Two winches lift a 61 kg robot off the floor by cords. Each needs a drum for 1.6 m of braided cord, 3 mm thick, which pulls with 300 N; allow 5.5 N m on the drum.

It goes on a 12.7 mm hexagon shaft, outside a ratchet wheel that holds the shaft when power is off. From the ratchet's outer face to the shaft's end there are 33.5 mm. An 18 mm washer and an M5 screw close the stack and must clamp it. Beside the ratchet, a pawl's washer leaves a radius of 27 mm free round the shaft.

The cord's end has to be anchored so that it can be changed in the pits. Indoor use, two drums a year.

The ratchet holds the shaft, so the drum only passes torque from cord to hexagon. It is 34 mm long, 0.5 mm more than the shaft, so that the washer clamps it. Over that length, 5.5 N m presses the flats at about 6 MPa, which printed PETG can take. Printing also gives the hexagon hole directly, 0.3 mm over the shaft's size.

The core is 24 mm and the rims 42 mm across, inside the free radius. Nineteen millimetres of straight core take six turns a layer, and the 9 mm deep rims hold three layers. That is about 1.9 m, enough for the whole cord.

The inner rim is a flat 3 mm disc and lies on the print bed. The outer one opens as a 45° cone, so it prints without support and leads the cord back toward the core.

A 4 mm hole runs through the cone to the outer end face. The cord is threaded through and knotted behind it, where the knot can be reached without taking the drum off.

CAD program (build123d, mm):

```python
"""Spool."""

import math
from build123d import *

def polar(r, angle, at=(0, 0)):
    return at[0] + r * math.cos(math.radians(angle)), at[1] + r * math.sin(math.radians(angle))


def ring(r, count, start=0, at=(0, 0)):
    return [polar(r, start + 360 * k / count, at) for k in range(count)]


HEX = 12.7
SPOOL_D = 42
SPOOL_CORE = 24
SPOOL_L = 34
CORD_D = 3
SLIP = 0.3


def rounded(corners):
    """A polygon of (x, y, corner radius)."""
    points, edges, ends = [Vector(c[0], c[1]) for c in corners], [], []
    for k, corner in enumerate(corners):
        p, r = points[k], corner[2] if len(corner) > 2 else 0
        a, b = (points[k - 1] - p).normalized(), (points[(k + 1) % len(points)] - p).normalized()
        half = math.radians(a.get_angle(b)) / 2
        ends.append((p + a * (r / math.tan(half)), p + (a + b).normalized() * (r / math.sin(half) - r), p + b * (r / math.tan(half))) if r else (p, p, p))
    for (start, middle, end), following in zip(ends, ends[1:] + ends[:1]):
        if (start - end).length > 1e-6:
            edges.append(Edge.make_three_point_arc(start, middle, end))
        if (end - following[0]).length > 1e-6:
            edges.append(Edge.make_line(end, following[0]))
    return Face(Wire(edges))


def disc(d, at=(0, 0)):
    return Face(Wire.make_circle(d / 2, Plane(origin=at)))


def hexagon(flats):
    return rounded(ring(flats / math.sqrt(3), 6))


def slab(faces, z0, z1, mode=Mode.ADD, on=Plane.XY):
    """Extrudes a sketch from z0 to z1."""
    faces = faces if isinstance(faces, list) else [faces]
    extrude([on.offset(z0) * face for face in faces], amount=z1 - z0, dir=on.z_dir, mode=mode)


def pocket(faces, z0, z1, on=Plane.XY):
    slab(faces, z0, z1, Mode.SUBTRACT, on)


def holes(points, d, z0=-1, z1=20, on=Plane.XY):
    pocket([disc(d, p) for p in points], z0, z1, on)


def spin(profile, mode=Mode.ADD, on=Plane.XY, arc=360):
    """Revolves a profile of (r, z) or (r, z, corner radius)."""
    section = Plane(on.origin, x_dir=on.x_dir, z_dir=-on.y_dir)
    revolve(section * rounded(profile), Axis(on.origin, on.z_dir), arc, mode=mode)


with BuildPart() as spool:
    spin([(0, 0), (SPOOL_D / 2, 0), (SPOOL_D / 2, 3), (SPOOL_CORE / 2, 3), (SPOOL_CORE / 2, SPOOL_L - 12), (SPOOL_D / 2, SPOOL_L - 3), (SPOOL_D / 2, SPOOL_L), (0, SPOOL_L)])
    pocket(hexagon(HEX + SLIP), -1, 40)
    holes([(SPOOL_CORE / 2 + 3, 0)], CORD_D + 1, SPOOL_L - 12, SPOOL_L)  # the cord is knotted behind this hole

result = spool.part
```
